Behind the output flange of a robot joint we need a piece that closes the planet stage, holds the output bearing's inner ring in place and turns an encoder ring. Take the flange's rear face as datum and measure rearward.

The flange's hub is 29.97 mm across. The bearing's inner ring, up to 32.3 mm across, is bonded on it and ends 1.2 mm ahead of the datum. Three planets of 13 mm turn 12 mm from the axis, from 0.25 to 5.25 mm, and their 5.5 mm washers need a face at 5.5 mm. Their 4 mm pins are fixed in the flange and end at 6.8 mm; they must not be forced sideways or slide back. Three M2.5 screws come through the flange midway between them and reach 5 mm.

The encoder ring, 36 x 30 x 1.5 mm, lies at 6.3 to 7.8 mm. A 13 mm gear passes through the centre. Another carrier turns at 7.6 mm. The axial load is 75 N; we build 1,500 joints a year.

Three jobs meet in one turned and milled piece of 7075-T6: a back plate, three posts and a lip on each post.

Pockets of 14 mm give the 13 mm planets 0.5 mm all round. What remains between them are the posts, which butt on the flange and hold 5 mm of M2.5 thread. Their lips reach 1.1 mm past the datum, are bored 30.03 mm to centre on the hub, and end 0.1 mm short of the bearing's inner ring. The outside is 32 mm, so they can touch that ring only. Lips of the full 1.2 mm would land together with the posts: if they were 0.05 mm too long, they would land first, and the screws would squeeze the thin ring at three places and leave the posts off the flange. At 1.1 mm the same error still leaves a gap of 0.05 mm. The adhesive holds the ring, at about 0.2 N/mm² under 75 N, and the lips catch it if the bond fails.

The plate is 1.8 mm thick and ends at 7.3 mm, 0.3 mm clear of the next carrier. The pins' holes in it are loose, so that the flange alone places the pins. The lips can sit 0.03 mm off centre on the hub, a hole can be 0.05 mm out of place, and the screws' 2.7 mm clearance holes in the flange let the piece turn by 0.1 mm: 0.18 mm in all. Holes of 4.1 mm, with 0.05 mm a side, could force a pin sideways. At 4.4 mm they leave 0.2 mm a side, and the washers keep a face 0.45 mm wide. A 0.45 mm floor, open 3 mm in the middle, stops a pin from sliding back.

A step of 29.95 mm takes the encoder ring with 0.05 mm for adhesive. The 14 mm bore passes the central gear. Pockets, pin holes and threads are cut in one holding.

CAD program (CadQuery, mm):

```python
"""Output carrier. Back plate with three posts; their lips pilot on the flange's hub and keep the output bearing's inner ring on it.
The pins stand in the flange alone: their holes here are 0.4 mm wider, and end in a floor that keeps them from the input carrier.
Z = 0 is the plate's rear face, 7.3 mm behind the flange's rear face, and Z points forward, to the flange."""

import cadquery as cq

FOOT_H = 3.5
RIM_H = 2.8  # the rear cap's edge
SLEEVE_H = 31.7
FRONT_H = 1.8
FLANGE_PROUD = 0.5
EDGE, LEAD = 0.2, 0.3  # edge break; lead-in
SLIP = 0.03
BOND = 0.05
PIN_PLAY = 0.4  # the pins' holes must not locate, wherever hub and screws let the carrier sit
END_PLAY = 0.05  # each side of a planet's bearings
M25 = 2.5
MAIN = dict(bore=30, od=37, width=4, inner=32.3, outer=34.9, ball=1.9, balls=24, play=0.004, contact=30)  # 6706 size, sealed
OUT_BEARING = dict(bore=4, od=8, width=2, inner=5.3, outer=6.7, ball=1.2, balls=7, play=0.008)  # MR84
PLANETS = 3
OUT_MODULE = 0.5
OUT_SUN = 24
OUT_PLANET = 24
OUT_ORBIT = OUT_MODULE * (OUT_SUN + OUT_PLANET) / 2
OUT_WASHER_T = 0.7
OUT_PIN_D, OUT_PIN_L, OUT_PIN_SUNK = OUT_BEARING["bore"], 13.5, 0.3
MAIN_SEAT_H = 3.5
FLANGE_H = 7
CARRIER_D, CARRIER_BORE, PLATE_T, POCKET_D = 32, 14, 1.8, 14
LIP_GAP = 0.1  # from the lips to the bearing's inner ring, so that the posts land first
CODE_RING_BORE = 30
CODE_SEAT_H = 1
PIN_VENT_D = 3
Z_SEAM = FOOT_H + RIM_H
Z_FRONT = Z_SEAM + SLEEVE_H
Z_FACE = Z_FRONT + FRONT_H + FLANGE_PROUD
Z_MAIN = Z_FRONT - MAIN_SEAT_H
Z_FLANGE = Z_FACE - FLANGE_H
Z_OUT_BEARING = Z_FLANGE - OUT_WASHER_T - END_PLAY - 2 * OUT_BEARING["width"]
Z_OUT_PIN = Z_FACE - OUT_PIN_SUNK - OUT_PIN_L
Z_CARRIER = Z_OUT_BEARING - END_PLAY - OUT_WASHER_T - PLATE_T
CARRIER_H, POST_H = Z_MAIN - LIP_GAP - Z_CARRIER, Z_FLANGE - Z_CARRIER
PIN_FLOOR = Z_OUT_PIN - END_PLAY - Z_CARRIER

seat_d, pilot_d = CODE_RING_BORE - BOND, MAIN["bore"] + SLIP
carrier = (
    cq.Workplane("XY")
    .circle(seat_d / 2)
    .extrude(CODE_SEAT_H)
    .faces("<Z")
    .edges()
    .chamfer(LEAD)
    .copyWorkplane(cq.Workplane("XY", origin=(0, 0, CODE_SEAT_H)))
    .circle(CARRIER_D / 2)
    .extrude(CARRIER_H - CODE_SEAT_H)
    .faces(">Z")
    .workplane()
    .cboreHole(CARRIER_BORE, pilot_d, CARRIER_H - POST_H)
    .faces(">Z")
    .edges(cq.selectors.RadiusNthSelector(0))
    .chamfer(LEAD)
)
carrier = (
    carrier.copyWorkplane(cq.Workplane("XY", origin=(0, 0, PLATE_T)))
    .polarArray(OUT_ORBIT, 0, 360, PLANETS)
    .circle(POCKET_D / 2)
    .extrude(CARRIER_H, combine="cut")
    .polarArray(OUT_ORBIT, 0, 360, PLANETS)
    .cboreHole(PIN_VENT_D, OUT_PIN_D + PIN_PLAY, PLATE_T - PIN_FLOOR)
    .polarArray(OUT_ORBIT, 0, 360, PLANETS)
    .cskHole(PIN_VENT_D, OUT_PIN_D + PIN_PLAY + EDGE, 90)
    .copyWorkplane(cq.Workplane("XY", origin=(0, 0, CARRIER_H)))
    .polarArray(OUT_ORBIT, 180 / PLANETS, 360, PLANETS)
    .hole(M25)
)

result = carrier
```
